- Holds one rotor blade of an unmanned helicopter and lets it change pitch about a fixed 10 mm spindle.
- Distances x run along the spindle from the mast's axis.
- Inboard, a spacer ends at x = 28.
- Two drawn-cup needle bearings, 10 × 14 × 10 mm, carry the bending. A thrust bearing, 10 × 18 × 5.5 mm, takes the pull and ends at x = 57, where the spindle ends. A washer of 18 mm and a screw head reach on to x = 62.
- The blade root is 14 mm thick and 26 mm wide, with 1 mm washers on both faces and an M6 bolt at x = 93. The blade folds by hand at least 120° each way.
- A pitch arm reaches inboard to x = 5. Its foot, 17 mm long from x = 30.5 to 47.5, is held by two M3 screws at x = 35.5 and 42.5, on a face 11 mm from the axis.
- Loads: 2.5 kN outward and 46 N m of bending, at 1,350 rpm.
- 60 a year.

The pull runs from the blade bolt through the fork to a shoulder at x = 51.5, which presses on the thrust bearing. The thinnest part of the fork has about 140 mm², so 2.5 kN gives 18 MPa. 7075 aluminium carries this and the bending with little weight.

One 13.97 mm bore takes both needle cups with a 0.03 mm press, so they line up. The wall round them is 5 mm, and 4 mm at the arm's flat. Beyond the thrust seat the bore opens to 19 mm, which passes the 18 mm washer.

The body is turned 24 mm across and flares to 33 mm at the fork. A 16 mm slot takes the root and its washers. It runs back to x = 60 so that the blade can fold. The cheeks are 4 mm thick at the bolt, which loads them with 1,250 / (6 × 4) = 52 MPa.

The arm's flat is milled 1 mm deep between two shoulders. These keep the arm from sliding along x and from twisting on the flat. The push of the pitch link runs parallel to them and also tips the arm about the spindle, so the clamping of the two screws has to hold that load.

CAD program (CadQuery, mm):

```python
"""Grip."""

import cadquery as cq

SIDES = (-1, 1)
LEAD_IN = 0.4
CLUTCH_PRESS = 0.03
GRIP_BEARING = (10, 14, 10)
THRUST_BEARING = (10, 18, 5.5)
BOLT_X = 93
GRIP_X0, GRIP_X1, GRIP_D, FORK_D, FLARE_X = 28, 108.5, 24, 33, (52, 104)
FORK_X, FORK_GAP, FORK_SEAT, FORK_SEAT_D, FORK_BORE, THRUST_X, THRUST_PLAY = 60, 16, 13.5, 13, 19, 51.5, 0.1
BLADE_BOLT = (6, 35, 26.5, 3)
ARM_FLAT = 11
ARM_SCREW_X = (35.5, 42.5)
ARM_PLAY = 0.02

GRIP_SEAT_D, THRUST_SEAT_D, THRUST_SEAT_X = GRIP_BEARING[1] - CLUTCH_PRESS, THRUST_BEARING[1] + THRUST_PLAY, THRUST_X + THRUST_BEARING[2] / 2
GRIP_OUTER = [
    (GRIP_X0, GRIP_D / 2 - LEAD_IN),
    (GRIP_X0 + LEAD_IN, GRIP_D / 2),
    (FLARE_X[0], GRIP_D / 2),
    (FLARE_X[1], FORK_D / 2),
    (GRIP_X1 - 1.5, FORK_D / 2),
    (GRIP_X1, FORK_D / 2 - 1.5),
]
GRIP_INNER = [
    (GRIP_X0, GRIP_SEAT_D / 2 + LEAD_IN),
    (GRIP_X0 + LEAD_IN, GRIP_SEAT_D / 2),
    (THRUST_X - LEAD_IN, GRIP_SEAT_D / 2),
    (THRUST_X, GRIP_SEAT_D / 2 + LEAD_IN),
    (THRUST_X, THRUST_SEAT_D / 2),
    (THRUST_SEAT_X, THRUST_SEAT_D / 2),
    (THRUST_SEAT_X + 1, FORK_BORE / 2),
    (GRIP_X1 - LEAD_IN, FORK_BORE / 2),
    (GRIP_X1, FORK_BORE / 2 + LEAD_IN),
]
ARM_SEAT_X = (ARM_SCREW_X[0] - 5, ARM_SCREW_X[1] + 5)

# one bore takes both needle cups, which bear the blade's bending; the thrust bearing beyond them takes its pull
grip = cq.Workplane("XY").polyline(GRIP_OUTER + GRIP_INNER[::-1]).close().revolve(360, (0, 0, 0), (1, 0, 0))

# flat sides of the fork
for s in SIDES:
    side = cq.Workplane("XY").box(GRIP_X1 - FLARE_X[0], FORK_D, 2 * FORK_D, centered=(False, True, True))
    grip = grip.cut(side.translate((FLARE_X[0], s * (GRIP_D + FORK_D) / 2, 0)))

# fork gap
grip = grip.cut(cq.Workplane("XZ").center(FORK_X + 50, 0).slot2D(100, FORK_GAP).extrude(FORK_D, both=True))

# its shoulders key the pitch arm
arm_seat = cq.Workplane("XY").box(
    ARM_SEAT_X[1] - ARM_SEAT_X[0] + 2 * ARM_PLAY, GRIP_D - ARM_FLAT, 2 * GRIP_D, centered=(False, False, True)
)
grip = grip.cut(arm_seat.translate((ARM_SEAT_X[0] - ARM_PLAY, -GRIP_D, 0)))

# blade bolt and its seats
for s in SIDES:
    seat = cq.Workplane("XY", origin=(BOLT_X, 0, s * FORK_SEAT)).circle(FORK_SEAT_D / 2)
    grip = grip.cut(seat.extrude(s * (FORK_D / 2 - FORK_SEAT)))
grip = grip.cut(cq.Workplane("XY", origin=(BOLT_X, 0, 0)).circle(BLADE_BOLT[0] / 2).extrude(FORK_D / 2, both=True))

# pitch arm screws
screws = (
    cq.Workplane("XZ", origin=(0, -ARM_FLAT, 0))
    .pushPoints([(x, 0) for x in ARM_SCREW_X])
    .circle(3 / 2)
    .extrude(-(ARM_FLAT - GRIP_BEARING[1] / 2 + 0.5))
)
grip = grip.cut(screws)

result = grip
```
